Two sonar circuit modules, each 56 mm wide and 45 mm high, stand upright and back to back on a robot's 5 mm deck, and this part stands between them and holds both. From a datum on the deck's top below the modules' middle, their centres are 38.5 mm up, and both have M3 screw holes at that height, 23.5 mm to one side and 8 mm to the other; 3 mm spacers keep the soldered faces off the support. The deck has two slots, 16.4 × 4.4 mm, centred 16 mm to each side; unplugging a ribbon can pull with 10 N at 41 mm above the deck, the modules weigh 17 g each, the support must not conduct, and one is needed a year.

The modules' holes line up, so one upright plate with two holes carries both on the same pair of screws. Acrylic insulates, and the laser cuts outline, tabs and holes in one setting.

The plate is 4 mm thick, which leaves 0.4 mm of play in the deck's slots. It is 58 mm wide, 1 mm more than the modules on each side, and 61 mm high, level with their top edges. The upper corners are rounded to 2 mm.

Two tabs, each 16 mm wide, locate the plate and are glued in. They are 4.8 mm long, so they end just short of the deck's underside. A 10 N pull at 41 mm gives 410 N mm at the tabs; 32 × 4² / 6 = 85 mm³, so the stress is 4.8 MPa. The 3.4 mm holes leave the M3 screws free.

The model, in CadQuery:

```python
"""Ranger post."""

import cadquery as cq

SIDES = (-1, 1)  # toward -x, toward +x
THICK_ACRYLIC = 5
FREE_M3 = 3.4
DECK_Z = 136
DECK_TOP = DECK_Z + THICK_ACRYLIC
TAB_W = 16
RANGER_Z = 179.5
RANGER_POST = (58, 61)
RANGER_T, RANGER_HOLES, RANGER_TAB_X = 4, [(-23.5, 0), (8, 0)], 16


def upright(size, tab_xs, thickness):
    """A plate that stands on y = 0, with tabs that reach through the deck."""
    tab_h = THICK_ACRYLIC - 0.2
    tabs = (
        cq.Workplane("XY")
        .pushPoints([(x, -tab_h / 2) for x in tab_xs])
        .rect(TAB_W, tab_h)
        .extrude(thickness)
    )
    return (
        cq.Workplane("XY")
        .box(*size, thickness, centered=(True, False, False))
        .edges("|Z and >Y")
        .fillet(2)
        .union(tabs)
    )


post = (
    upright(RANGER_POST, [s * RANGER_TAB_X for s in SIDES], RANGER_T)
    .faces(">Z")
    .workplane(origin=(0, 0, 0))
    .pushPoints([(x, z + RANGER_Z - DECK_TOP) for x, z in RANGER_HOLES])
    .hole(FREE_M3)
)

result = post
```
